Each of a cabinet door's four hinges has three knuckles in line, bored 6.0 mm, and needs an axle that goes in from above and can't work its way out as the door swings through 105°. Measured down from the top face, the upper door knuckle takes 0 to 15.5 mm, a 1.6 mm washer follows, the post's knuckle takes 17.1 to 32.6 mm, and after a second washer with 0.5 mm of end play the lower door knuckle takes 34.7 to 50.2 mm. The upper washer carries the door's weight, but a push on the open door can load the post's knuckle with 620 N sideways; the door's edge and the post each lie 9 mm from the axis, the cabinet stands indoors, and we use 600 a year.

The axle has to be fast in one knuckle and free in the other two. It is turned from free-cutting steel and blackened, since all its surfaces are round about one axis.

The top 13 mm is 6.02 mm across and is pressed into the upper door knuckle. This seat ends 2.5 mm inside that knuckle, so it can't bind in the post's. Below it the shank is 5.9 mm, which leaves 0.1 mm for turning and for knuckles slightly out of line. A 1.5 mm taper at the tip finds the bores.

The head, 13 mm across and 1.5 mm thick, sets the depth and keeps the pin from dropping through; it clears the post and the door's edge by 2.5 mm. At 48 mm long, the pin enters the lower knuckle by 13.3 mm.

As a beam held at the middles of the outer knuckles, it carries 620 × (34.7 / 4 − 15.5 / 8) = 4.2 N·m. That is about 207 MPa in the shank, roughly half the yield of cold-drawn bar.

The model, in build123d:

```python
"""Hinge pin."""

from build123d import *

PRESS_FIT = 0.02
LEAD_IN = 0.5
HINGE_PIN = (6, 48)
PIN_HEAD = (13, 1.5)
PIN_SHANK, PIN_SEAT = HINGE_PIN[0] - 0.1, (HINGE_PIN[0] + PRESS_FIT, 13)  # the seat is knurled (drawn plain) and pressed into the top knuckle


def outline(*points, plane=Plane.XY):
    with BuildSketch(plane) as shape:
        with BuildLine():
            Polyline(*points, close=True)
        make_face()
    return shape.sketch


def half_section(*points):
    """Points (radius, z) of a piece that is round about z."""
    return outline(*points, plane=Plane.XZ)


PIN_PROFILE = [(PIN_SHANK - 2 * LEAD_IN, -HINGE_PIN[1]), (PIN_SHANK, 1.5 - HINGE_PIN[1]), (PIN_SHANK, -PIN_SEAT[1] - 1), (PIN_SEAT[0], -PIN_SEAT[1]), (PIN_SEAT[0], 0), (PIN_HEAD[0], 0)]

with BuildPart() as body:
    revolve(half_section((0, -HINGE_PIN[1]), *[(d / 2, z) for d, z in PIN_PROFILE], (PIN_HEAD[0] / 2, PIN_HEAD[1]), (0, PIN_HEAD[1])), Axis.Z)
    chamfer(body.edges().sort_by(Axis.Z)[-1], LEAD_IN)

result = body.part
```
